- Locks a slide-in server supply in its bay; a thumb releases it at 5 to 20 N.
- Datum: case front lower left corner; x right, y back, z up; mm.
- Sits inside the right wall, x 67.2 to 68, which has two 2.1 holes, countersunk outside, at y 40.7 and 47.9, z 31.5.
- Wall window: y 5.5 to 15.2, z 34.5 upward. The catch stands 2 beyond x 68, rides in as the unit slides back, and blocks 150 N forward.
- The thumb pushes left on a plastic tab, moulded on: x 47.5 to 56.5, y -11 to -23.5, z 26.4 to 32.4.
- Inward travel ends on the panel's edge, x 62.6, y 0 to 0.8.
- Room: terminal cover up to z 30.6 below, from y 0 to 35; lid underside z 38.
- Must return by itself and not rattle.
- 50,000 a year.

A single strip can be spring, catch and arm, which saves a separate spring and its guide. The riveted blade is 1 thick and 6 wide, free for 36 behind the panel. With the thumb 53 ahead of the root, I estimate 12 to 16 N to reach the stop, still to be tested. At 16 N the root sees 16 × 53 / 1 = 850 MPa. Soft steel would stay bent, so I use 420 stainless, stamped and formed soft, then hardened. Bend radii are 1.5 to suit.

The catch is folded out of the blade's upper edge, 8 long. Its front edge is square to block the pull, and its rear is ramped over 4 mm so the bay wall pushes it in. The blade is set 1° outward, so it presses on the wall and doesn't rattle.

Ahead of the panel the strip steps 4.8 inward and turns toward the thumb. It ends in a prong 5 wide, with a 2 mm hole that the tab's plastic fills.

The part in OpenSCAD (millimetres):

```openscad
// Latch leaf.

$fn = 96;
eps = 0.01;

W = 68;
T = 0.8; // sheet
LEAF_T = 1;
LEAF_R = 1.5;
LEAF_X = W - T;
LEAF_Z = [31.1, 37.1];
LEAF_ROOT = 36;
LEAF_END = 52;
LEAF_NOSE = -10.5;
JOG = 4.8;
JOG_ANGLE = 65;
CATCH_Y = [6.5, 14.5];
CATCH_Z = 35;
CATCH_OUT = 2;
RIVET_Y = [40.7, 47.9];
RIVET_Z = 31.5;
RIVET_HOLE = 2.1;
THUMB_AT = [52, -11];
PRONG_W = 5;
PRONG_L = 10;

t = LEAF_T;
r = LEAF_R;
z0 = LEAF_Z[0];
z1 = LEAF_Z[1];
c0 = CATCH_Y[0];
c1 = CATCH_Y[1];
lean = t * tan(JOG_ANGLE / 2);
nose_x = LEAF_X - JOG;
y0 = -0.2 - (r + t) * tan(JOG_ANGLE / 2);
y1 = y0 - JOG / tan(JOG_ANGLE);
p0 = THUMB_AT.x - PRONG_W / 2;
p1 = THUMB_AT.x + PRONG_W / 2;
tip = THUMB_AT.y - PRONG_L;

function xy(c) = [c.x, c.y];
function unit(v) = v / norm(v);

// Points of the arc that rounds corner b, between its neighbours a and c.
function fillet(a, b, c, r) =
    let (
        u = unit(a - b),
        v = unit(c - b),
        half = acos(u * v) / 2,
        centre = b + unit(u + v) * r / sin(half),
        start = b + u * r / tan(half) - centre,
        from = atan2(start.y, start.x),
        sweep = sign(cross(v, u)) * (180 - 2 * half),
        steps = ceil($fn * abs(sweep) / 360)
    )
    [for (i = [0 : steps])
        let (angle = from + sweep * i / steps)
        centre + r * [cos(angle), sin(angle)]];

// A polygon; a corner given as [x, y, r] is rounded.
module outline(corners) {
    n = len(corners);
    polygon([
        for (i = [0 : n - 1])
            let (c = corners[i])
            each len(c) == 3
                ? fillet(xy(corners[(i + n - 1) % n]), xy(c), xy(corners[(i + 1) % n]), c[2])
                : [c]
    ]);
}

// A quarter bend about centre, swept along +y by run.
// It goes from +x to -z, turned about y by turn; its ends reach eps into their neighbours.
module elbow(centre, turn, run) {
    translate(centre)
        rotate([0, turn, 0])
            rotate([-90, 0, 0])
                linear_extrude(run)
                    outline([
                        [r + t, -eps], [r + t, r + t, r + t], [-eps, r + t],
                        [-eps, r], [r, r, r], [r, -eps]
                    ]);
}

// spring blade, widened at the rivets; drawn as fitted, flat on the wall: free, it stands 1° further out
module blade() {
    translate([LEAF_X - t, 0, 0])
        rotate([90, 0, 90])
            linear_extrude(t)
                difference() {
                    outline([
                        [-eps, z0], [LEAF_ROOT, z0, 1], [LEAF_ROOT, RIVET_Z - 4, 1],
                        [LEAF_END, RIVET_Z - 4, 1], [LEAF_END, z1, 1],
                        [c1 + 2.5, z1, 0.5], [c1 + 1.5, CATCH_Z, 0.5],
                        [c0 - 1.5, CATCH_Z, 0.5], [c0 - 2.5, z1, 0.5], [-eps, z1]
                    ]);
                    for (y = RIVET_Y)
                        translate([y, RIVET_Z])
                            circle(d = RIVET_HOLE);
                }
}

module catch() {
    difference() {
        union() {
            elbow([LEAF_X + r, c0, CATCH_Z], 180, c1 - c0);
            translate([LEAF_X + r, c0, CATCH_Z + r])
                cube([W + CATCH_OUT - LEAF_X - r, c1 - c0, t]);
        }
        // its lead-in ramp
        translate([0, 0, CATCH_Z])
            linear_extrude(r + t + eps)
                polygon([
                    [W - 0.3 - eps / 2, c1 + eps],
                    [W + CATCH_OUT - 0.3, c0 + 4],
                    [W + CATCH_OUT, c0],
                    [W + CATCH_OUT + eps, c0],
                    [W + CATCH_OUT + eps, c1 + eps]
                ]);
    }
}

// jog in front of the panel
module jog() {
    translate([0, 0, z0])
        linear_extrude(z1 - z0)
            outline([
                [LEAF_X, 0], [LEAF_X, y0, r + t], [nose_x, y1, r], [nose_x, LEAF_NOSE],
                [nose_x - t, LEAF_NOSE], [nose_x - t, y1 + lean, r + t],
                [LEAF_X - t, y0 + lean, r], [LEAF_X - t, 0]
            ]);
    elbow([nose_x - t - r, LEAF_NOSE, z0], 0, 4);
}

// arm and prong for the thumb tab
module arm() {
    translate([0, 0, z0 - r - t])
        linear_extrude(t)
            difference() {
                outline([
                    [nose_x - t - r, LEAF_NOSE], [nose_x - t - r, LEAF_NOSE + 4],
                    [p0, LEAF_NOSE + 4, 3], [p0, tip, 1], [p1, tip, 1], [p1, LEAF_NOSE, 0.5]
                ]);
                // the tab is moulded through this hole
                translate([THUMB_AT.x, tip + PRONG_L / 2])
                    circle(r = 1);
            }
}

union() {
    blade();
    catch();
    jog();
    arm();
}
```
